On a plate-locating nest, a steel fence is screwed down from below at x 165 and x 260. Plates knock against it between those screws, and that stretch needs stiffening from the front.

- The fence is 12.7 mm thick and 19.05 mm high and stands on the nest plate. x runs along it.
- It offers M4 threads in its front face at x 214 and 248, 11 mm above the nest plate.
- The nest plate extends 7 mm in front of the fence.
- A stop dog occupies the same face from x 259.
- Nothing may rise above the fence.
- Surroundings: oil and steel dust. One a machine, 60 a year.

A second layer on the fence's front is the simplest stiffener. This one is a strip of S235, 4.76 mm thick, laser cut, drilled and painted. It takes the section from 12.7 to 17.5 mm deep where it is fitted, but only as long as the two layers don't slide on each other. The screws hold them by friction alone; once they slide, the strip adds just 4.76³ / 12.7³, or 5%, to the fence's stiffness there. So it must also be glued to the fence over its whole back with structural epoxy, on degreased metal, and its back stays unpainted.

It runs from x 207 to 255, which puts each end 7 mm from a screw's axis and leaves 4 mm to the stop dog. Its height is 18 mm. The lower edge stays 0.5 mm above the nest plate, so the strip bears on the fence and not on the plate; the upper edge, 7.5 mm above the screws' axes, ends 0.55 mm under the fence's top. The holes let the strip sit 0.25 mm high, which still leaves it 0.3 mm under. A strip 0.5 mm higher would end just 0.05 mm under the top, and could stand 0.2 mm above the fence. Two plain 4.5 mm holes take the M4 screws. Its thickness also stays within the 7 mm of nest plate in front of the fence.

The model, in FreeCAD:

```python
"""Fence doubler. x is the fence's; y = 0 is the fence's front face, and z = 0 the row of screws, 11 mm above the nest plate.

The back, at y = 0, stays unpainted and is glued to the fence with structural epoxy.
"""

import FreeCAD as App
import Part
from FreeCAD import Vector

P5 = 4.76
CLEAR = {3: 3.4, 4: 4.5, 5: 5.5, 6: 6.6, 8: 9, 10: 11}

FENCE_ROW = 11
DOUBLER_SCREWS = (214, 248)


def area(us, vs, r):
    plate = Part.makeBox(us[1] - us[0], P5, vs[1] - vs[0], Vector(us[0], -P5, vs[0]))
    corners = [e for e in plate.Edges if e.BoundBox.YLength > P5 / 2]
    return plate.makeFillet(r, corners)


def clear(xs, m, depth):
    return [Part.makeCylinder(CLEAR[m] / 2, depth, Vector(x, -P5, 0), Vector(0, 1, 0)) for x in xs]


part = area((DOUBLER_SCREWS[0] - 7, DOUBLER_SCREWS[1] + 7), (0.5 - FENCE_ROW, 7.5), 2)  # stays under the fence's top with the holes' play
for hole in clear(DOUBLER_SCREWS, 4, P5):
    part = part.cut(hole)

result = part
Part.show(result)
```
